A shaft with a bevel gear already on it has to go into an aluminium gear housing from above. The gear is 54 mm across, but the shaft's ball bearing is only 47 mm outside and 14 mm wide. Your part fills the difference.

Depths count from the gear room's floor. The housing's hole is 62 mm across down to 4 mm, 58 mm down to 18 mm, and 56 mm below that. The bearing lies from 8 to 22 mm and must not move further down. A spur gear turns 4 mm above the floor. Below, the bevel gear's back is at 43 mm, and the shaft there is 26 mm thick.

The bearing carries up to 4.5 kN. The housing may run 50 K warmer than the workshop. 3,000 a year.

The fit in the warm housing comes first. Aluminium grows about 10 millionths per kelvin more than steel, so on 58 mm a 50 K rise loosens the seat by 0.03 mm. I make the seat 58.05 mm, which stays tight by 0.02 mm. Hole and seat together must stray by less than that from their sizes, so an H7 hole, which may be 0.03 mm over, is too coarse.

The seat is 12 mm long, and 11 mm of it touches between the chamfers. At 4.5 kN that is 7 MPa on the aluminium on average. The bearing's middle lies 5 mm below the seat's middle, which raises it to about 26 MPa at the lower edge. A heat-treated casting yields only above 150 MPa. A 61.8 mm flange, 4 mm thick, drops into the wider mouth, sets the depth and ends level with the floor, clear of the spur gear. Below the seat the outside shrinks to 55 mm and passes the 56 mm hole freely.

Inside, a 46.99 mm bore runs 22 mm deep to a lip with a 42 mm opening. The lip stops the bearing's outer ring and clears the shaft. Pressing the sleeve in closes the bore by about 0.02 mm, so the bearing ends up to 0.03 mm tight and must be one with C3 clearance. The part is plain C45, turned from hollow bar. It only holds a ring still, so it needs no hardening.

CAD program (FreeCAD, mm):

```python
"""Bevel sleeve. z = 0 is the gear room's floor, and z runs down into the housing."""

import FreeCAD as App
import Part
from FreeCAD import Vector

Z = Vector(0, 0, 1)

LEAD_IN = 0.5
SNUG = 0.01
THIN_IN_ALUMINIUM = 0.05
BEARINGS = {"6204": (20, 47, 14)}
SLEEVE_D, SLEEVE_FLANGE, SLEEVE_BORE = 58, 4, (BEARINGS["6204"][1] - SNUG, 22)
SLEEVE_HEAD = [(62 - 0.2, SLEEVE_FLANGE), (SLEEVE_D + THIN_IN_ALUMINIUM, 12)]
BEVEL_SLEEVE = ([*SLEEVE_HEAD, (55, 10)], [SLEEVE_BORE, (42, 4)])


def spin(corners):
    """Revolves corners (r, z) about z."""
    points = [Vector(r, 0, z) for r, z in corners]
    face = Part.Face(Part.makePolygon(points + points[:1]))
    return face.revolve(Vector(0, 0, 0), Z, 360)


def contour(steps, side=1):
    """Corners (r, z) of turned steps, outside (1) or inside (-1), with a lead-in on each edge that stands out."""
    corners, z = [], 0
    for k, (d, run) in enumerate(steps):
        drops = [side * (d - steps[n][0]) / 2 if 0 <= n < len(steps) else 1 for n in (k - 1, k + 1)]
        first, last = (LEAD_IN if drop > 0.9 else 0 for drop in drops)
        if first:
            corners.append((d / 2 - side * first, z))
        corners += [(d / 2, z + first), (d / 2, z + run - last)]
        if last:
            corners.append((d / 2 - side * last, z + run))
        z += run
    return corners


def turn(shape):
    outer, inner = shape
    return spin(contour(outer, 1) + contour(inner, -1)[::-1])


def make_bevel_sleeve():
    return turn(BEVEL_SLEEVE)


result = make_bevel_sleeve()
Part.show(result)
```
